A clamp's return spring ends in a plain loop of 0.9 mm wire and can't reach the jaw by itself. Please design the piece between them.

The jaw has a 3 mm hole through a web 4 mm thick. On the spring's side the web ends 3.7 mm from the hole's centre. It works in a slot 7.7 mm wide, and your piece goes into that slot with it. Taking the hole's centre as the datum, the spring's loop should be held 12 mm away, in the middle plane of the web. The pull is 12 N with the jaw wide open and 33 N with it shut. As the jaw turns, the piece has to swing through 65° in the hole and stay in line with the spring. It is threaded in by hand at assembly, and the clamp lives in damp vans. 50,000 a year.

A single bent wire does this: 1 mm spring wire, bought zinc coated and formed on a wire bender. Plating the bent hooks instead could make wire this hard brittle with hydrogen, and the spring never stops pulling on it.

The bow that passes through the hole has a 3 mm centreline radius. It is 5 mm wide inside, so it clears the 4 mm web and can swing. Outside it is 7 mm, which leaves 0.35 mm to each side of the slot.

From the bow, a straight leg slants back at 19° and brings the eye into the web's middle plane, 12.2 mm from the hole. The pull is then central on the jaw. The eye is 2 mm wide inside for the 0.9 mm loop, and wraps 280°, so the loop can be slipped in. On the other side the wire ends in a short tail.

The bow stands 3 mm off the line of pull: 33 N × 3 mm gives about 1,000 MPa, which calls for spring wire.

The part in CadQuery (millimetres):

```python
"""Spring hook. A bow through the jaw's hole at the origin, a long leg, and an eye square to the bow."""

from math import cos, radians, sin, tan
import cadquery as cq

HOOK_WIRE, HOOK_R, HOOK_TAIL, HOOK_SLANT = 1, 3, 3, 19
EYE_R, EYE_NECK, EYE_WRAP = 1.5, 60, 280
HOOK_LEG = HOOK_R / tan(radians(HOOK_SLANT)) - EYE_R * (1 + 2 * sin(radians(EYE_NECK))) + HOOK_WIRE / 2


def turned(point, angle, origin=(0, 0)):
    """A point, turned by angle and moved to origin."""
    x, y, c, s = *point, cos(radians(angle)), sin(radians(angle))
    return (origin[0] + x * c - y * s, origin[1] + x * s + y * c)


bow = (
    cq.Workplane("XZ")
    .moveTo(HOOK_R + HOOK_TAIL, -HOOK_R)
    .lineTo(HOOK_R, -HOOK_R)
    .threePointArc((0, 0), turned((0, HOOK_R), -HOOK_SLANT, (HOOK_R, 0)))
    .polarLine(HOOK_LEG, -HOOK_SLANT)
    .wire()
)
leg = bow.val()
along = leg.tangentAt(1)

eye_centre = turned((0, 2 * EYE_R), -EYE_NECK, (0, -EYE_R))
eye = (
    cq.Workplane(cq.Plane(origin=leg.endPoint(), xDir=along, normal=along.cross(cq.Vector(0, 1, 0))))
    .moveTo(0, 0)
    .threePointArc(
        turned((0, EYE_R), -EYE_NECK / 2, (0, -EYE_R)),
        turned((0, EYE_R), -EYE_NECK, (0, -EYE_R)),
    )
    .threePointArc(
        turned((0, -EYE_R), EYE_WRAP / 2 - EYE_NECK, eye_centre),
        turned((0, -EYE_R), EYE_WRAP - EYE_NECK, eye_centre),
    )
    .wire()
)

path = cq.Wire.assembleEdges(leg.Edges() + eye.val().Edges())
hook = (
    cq.Workplane("ZY", origin=(HOOK_R + HOOK_TAIL, 0, -HOOK_R))
    .circle(HOOK_WIRE / 2)
    .sweep(path, transition="transformed")
)

result = hook
```
